The last bone of a robot finger is wanted, 1,500 a year: one for each of five digits. It hinges on the segment before it and carries a bonded silicone cap that ends 27 mm from the hinge. Put the hinge along x, with z to the fingertip and y to the back of the hand. The neighbour's tongue and its collars are 9.58 mm wide. The tongue is round about the hinge, with a radius of 5.3 mm, but on the back it has a worm case that reaches y = 10.4 and z = 4.6. Behind the hinge, the neighbour's full-width body begins at z = -4.7, and the screw heads on it stand up to z = -4.1, in the way of anything beside the tongue. The joint turns from 32° backward to 98° toward the palm. A steel hexagon shaft of 3 mm, bedded in retaining compound, drives the part from both sides of the tongue, and its end screws have heads 4.6 mm across, seated 13.6 mm apart. The pad presses 15 N at z = 19, and a blocked joint puts 0.9 N m on the shaft.

Driving from both sides makes this a fork. Its ears stand 9.6 mm apart, are 2.2 mm thick, and carry 8 mm round bosses. Hexagon holes of 3.03 mm pass on the 0.9 N m of a blocked joint, shared by two ears. The screw heads sink into 5.2 mm seats.

The solid part starts 9.5 mm from the hinge. Bent back by 32°, its edge passes the worm case with just under 0.1 mm, so that distance needs care on the mill.

Beyond the ears, the body narrows from 14 to 9 mm and to 6 mm in depth by z = 15.5, and ends at z = 22. This leaves 5 mm of silicone over the end. The 15 N act only 3.5 mm past the taper, so the slim end is lightly loaded. A window of 5 x 3.4 mm and a few small holes pass through. 7075-T6 is milled, since there are no dies.

CAD program (build123d, mm):

```python
"""Finger tip."""

import math
from build123d import *

GLUE_GAP = 0.03
EDGE = 0.1
WIDTH = 14
PALMAR, DORSAL = -4.2, 12.2
PALMAR_R, DORSAL_R = 4, 5.5
FORK_GAP = 9.6
FORK_ROOT = 9.5
FORK_LEAD_IN = 0.4
BOSS_R, BOSS_HALF = 4, 7.5
SINK_PLAY, SINK_HALF = 0.6, 6.8
TIP_LENGTH, TIP_HALF, TIP_NECK, TIP_T = 22, 4.5, 15.5, 6
TIP_WINDOW, TIP_WINDOW_Z, TIP_HOLE, TIP_HOLE_Z = (5, 3.4), 13, 2, 19
TIP_SIDE_HOLES = [(2, (3, TIP_HOLE_Z)), (1.2, (4.6, 8))]
HINGE_FLATS = 3
HINGE_HEAD = (4.6, 0.6)


def cosd(angle):
    return math.cos(math.radians(angle))


def level(z):
    return Plane.XY.offset(z)


def side(x):
    """The plane across a hinge; its sketch has y and z."""
    return Plane.YZ.offset(x)


def front(y):
    """The plane parallel to the palm; its sketch has x and z, and it faces -y."""
    return Plane.XZ.offset(-y)


def disc(d, *centres):
    with BuildSketch() as sketch:
        with Locations(*(centres or [(0, 0)])):
            Circle(d / 2)
    return sketch.sketch


def box(u0, u1, v0, v1, low=0, high=None):
    """A rectangle whose lower and upper corners have those radii."""
    with BuildSketch() as sketch:
        with Locations(((u0 + u1) / 2, (v0 + v1) / 2)):
            Rectangle(abs(u1 - u0), abs(v1 - v0))
        for v, radius in ((min(v0, v1), low), (max(v0, v1), low if high is None else high)):
            if radius:
                fillet([p for p in sketch.vertices() if abs(p.Y - v) < 1e-6], radius)
    return sketch.sketch


def window(middle, size, radius):
    return box(middle[0] - size[0] / 2, middle[0] + size[0] / 2, middle[1] - size[1] / 2, middle[1] + size[1] / 2, radius)


def lug(centre, radius, *corners):
    """A round end, drawn on by two tangents to the first and the last corner; corners run anticlockwise."""
    touch = []
    for (u, v), hand in ((corners[-1], 1), (corners[0], -1)):
        angle = math.atan2(v - centre[1], u - centre[0]) + hand * math.acos(radius / math.dist((u, v), centre))
        touch.append((centre[0] + radius * math.cos(angle), centre[1] + radius * math.sin(angle)))
    with BuildSketch() as sketch:
        with BuildLine():
            Polyline(touch[1], *corners, touch[0])
            TangentArc(touch[0], touch[1], tangent=Vector(touch[0]) - Vector(corners[-1]))
        make_face()
    return sketch.sketch


def hexagon(flats):
    """One flat faces +x."""
    with BuildSketch() as sketch:
        RegularPolygon(flats / 2, 6, major_radius=False, rotation=30)
    return sketch.sketch


def turned(*outline):
    """A body of revolution about z, from its (radius, z) corners."""
    with BuildPart() as part:
        with BuildSketch(Plane.XZ):
            with BuildLine():
                Polyline(*outline, close=True)
            make_face()
        revolve(axis=Axis.Z)
    return part.part


def mouth(d, at, into):
    """A 90 degree countersink, that wide at `at`."""
    return Plane(at, z_dir=into).location * turned((0, 0), (d / 2, 0), (0, d / 2))


def hex_mouth(flats):
    """Width of the lead-in of a hexagon hole: just over its corners."""
    return round(flats / cosd(30) + 2 * EDGE, 1)


def hex_hole(flats, z0, z1):
    """Takes a hexagon of that size, with a lead-in at both ends."""
    with BuildPart() as part:
        extrude(level(z0) * hexagon(flats + GLUE_GAP), z1 - z0)
        add([mouth(hex_mouth(flats), (0, 0, z), (0, 0, way)) for z, way in ((z0, 1), (z1, -1))])
    return part.part


ALONG_X = Plane.YZ.location  # lays a piece's z along a hinge, with its x toward the back of the hand


def cheek_outline(root):
    return lug((0, 0), BOSS_R, (DORSAL - DORSAL_R, root), (PALMAR + PALMAR_R, root))


def fork_ears(outline, at=(0, 0), crown=-1):
    """The two ears of a fork, with bosses, sunk seats for the screw heads and the hexagon hole; their crowns, which face that way along z, are bevelled inside."""
    inside, top = FORK_GAP / 2, at[1] + crown * BOSS_R
    with BuildSketch() as bevel:
        Polygon(*[(-inside - FORK_LEAD_IN, top), (inside + FORK_LEAD_IN, top), (inside, top - crown * FORK_LEAD_IN), (-inside, top - crown * FORK_LEAD_IN)][::-crown], align=None)
    with BuildPart() as part:
        for hand in (-1, 1):
            extrude(side(hand * inside) * outline, WIDTH / 2 - inside, dir=(hand, 0, 0))
            extrude(side(hand * WIDTH / 2) * disc(2 * BOSS_R, at), BOSS_HALF - WIDTH / 2, dir=(hand, 0, 0))
            extrude(side(hand * SINK_HALF) * disc(HINGE_HEAD[0] + SINK_PLAY, at), WIDTH, dir=(hand, 0, 0), mode=Mode.SUBTRACT)
        extrude(front(at[0]) * bevel.sketch, BOSS_R, both=True, mode=Mode.SUBTRACT)
        add(Pos(0, *at) * ALONG_X * hex_hole(HINGE_FLATS, -SINK_HALF, SINK_HALF), mode=Mode.SUBTRACT)
    return part.part


def tip_body():
    """The tip beyond its ears, without holes."""
    with BuildPart() as part:
        with BuildSketch(side(0)):
            Polygon((PALMAR + PALMAR_R, FORK_ROOT), (DORSAL - DORSAL_R, FORK_ROOT), (TIP_T, TIP_NECK), (TIP_T, TIP_LENGTH), (0, TIP_LENGTH), (0, TIP_NECK), align=None)
        extrude(amount=WIDTH / 2, both=True)
        fillet(part.edges().filter_by(Axis.X).group_by(Axis.Z)[-1].sort_by(Axis.Y)[-1], TIP_T * 2 / 3)
        half = [(WIDTH / 2, FORK_ROOT), (TIP_HALF, TIP_NECK), (TIP_HALF, TIP_LENGTH)]
        with BuildSketch(front(0)):
            Polygon(*half, *[(-x, z) for x, z in reversed(half)], align=None)
        extrude(amount=WIDTH, both=True, mode=Mode.INTERSECT)
    return part.part


with BuildPart() as part:
    add(tip_body())
    add(fork_ears(cheek_outline(FORK_ROOT)))
    extrude(front(0) * window((0, TIP_WINDOW_Z), TIP_WINDOW, 1.1), WIDTH, both=True, mode=Mode.SUBTRACT)
    extrude(front(0) * disc(TIP_HOLE, (0, TIP_HOLE_Z)), WIDTH, both=True, mode=Mode.SUBTRACT)
    for d, at in TIP_SIDE_HOLES:
        extrude(side(0) * disc(d, at), WIDTH, both=True, mode=Mode.SUBTRACT)

result = part.part
```
